Design the short shaft that joins a mitre gear to the floating drive shaft in a helicopter's tail boom. There is one at each end of the boom, so 40 are needed a year.

Distances run along the axis from the gear's back face, positive towards the drive shaft.
- Gear: bore 8 mm, from -11.2 to 0, held by a 2.5 mm cross pin at -3.8.
- Shim: 0 to 0.5.
- Two 8 x 16 x 5 ball bearings: 0.5 to 5.5 and 13.5 to 18.5. The stub must back the second one's inner ring.
- Drive shaft: its 7.9 mm tip starts at 24.5. A 2.5 x 14 mm cross pin at 28.5 drives it. Both float 2 mm each way.
- A collar on the drive shaft starts at 36.5 and floats too.
- The surrounding tube has a 20.8 mm bore.
- Torque 0.4 Nm at 6,280 rpm, greased.

One end needs a precise journal, the other a sliding coupling, so I turn both in one piece of 42CrMo4. The journal is ground to 8.008 mm for a light press in the bearings.

A 10 mm step behind it bears on the inner ring only and keeps the larger cup 1.5 mm away from the outer ring.

The cup is 14 mm outside with an 8 mm bore. Its bore ends at 22.5, exactly the tip's 2 mm of float. A slot 2.55 mm wide and 9 mm deep crosses both walls. The pin moves between 25.25 and 31.75, and the slot runs from 24 to 33, so the pin never reaches its end.

The pin pushes on two 3 mm walls, 11 mm apart at their middles: 0.4 Nm / 11 mm = 36 N on each. The round pin touches the flat slot along a line, so the pressure peaks at about 600 MPa. Quenched and tempered 42CrMo4 yields at 750 MPa or more, and in a line contact only at some 1.6 times that, so the pin doesn't dent the slot. The grease is needed against wear, as the joint slides under load.

A centre in the gear end supports the piece for grinding.

The part in CadQuery (millimetres):

```python
"""Gear stub. z runs towards the drive shaft; z = 0 lies 5 mm past the gear's back face, so the brief's distances are z + 5."""

import cadquery as cq

LEAD_IN = 0.3
MITRE_MOUNT = 21.5

MITRE_PIN, MITRE_FRONT = 17.7, 10.3  # cross pin and front face, from the apex
TUBE_FLANGE = MITRE_MOUNT + 5
CARRIER_END = 13.5
STUB_JOURNAL = (8.008, MITRE_FRONT - TUBE_FLANGE, CARRIER_END + 0.05)  # m5: diameter, from and to
CUP_D, CUP_BORE, CUP_SPAN, CUP_DEPTH, DOG_SLOT = 14, 8, (15, 28), 10.5, (2.55, 9)  # the slot's width and depth


def half_section(points):
    """(radius, z) round a turned piece, revolved about z."""
    return cq.Workplane("XZ").polyline(points).close().revolve(360, (0, 0), (0, 1))


def stub_profile():
    """The stepped outside, with a lead-in at both ends."""
    d, start, end = STUB_JOURNAL
    shoulder, mouth = CUP_SPAN
    return [
        (0, start),
        (d / 2 - LEAD_IN, start),
        (d / 2, start + LEAD_IN),
        (d / 2, end),
        (5, end),
        (5, shoulder),
        (CUP_D / 2, shoulder),
        (CUP_D / 2, mouth - LEAD_IN),
        (CUP_D / 2 - LEAD_IN, mouth),
        (0, mouth),
    ]


def make_gear_stub():
    mouth, floor, (wide, deep) = CUP_SPAN[1], CUP_SPAN[1] - CUP_DEPTH, DOG_SLOT
    start = STUB_JOURNAL[1]
    cup = half_section([(0, floor - 0.3 * CUP_BORE), (CUP_BORE / 2, floor), (CUP_BORE / 2, mouth), (0, mouth)])
    slot = (
        cq.Workplane("XY", origin=(0, 0, mouth - deep))
        .box(2 * CUP_D, wide, deep, centered=(True, True, False))
    )
    pin_hole = (
        cq.Workplane("YZ", origin=(0, 0, MITRE_PIN - TUBE_FLANGE))
        .circle(2.5 / 2)
        .extrude(5, both=True)
    )
    centre = half_section([(0, start), (1.45, start), (0, start + 2.5)])  # centre for the tailstock
    return half_section(stub_profile()).cut(cup).cut(slot).cut(pin_hole).cut(centre)


result = make_gear_stub()
```
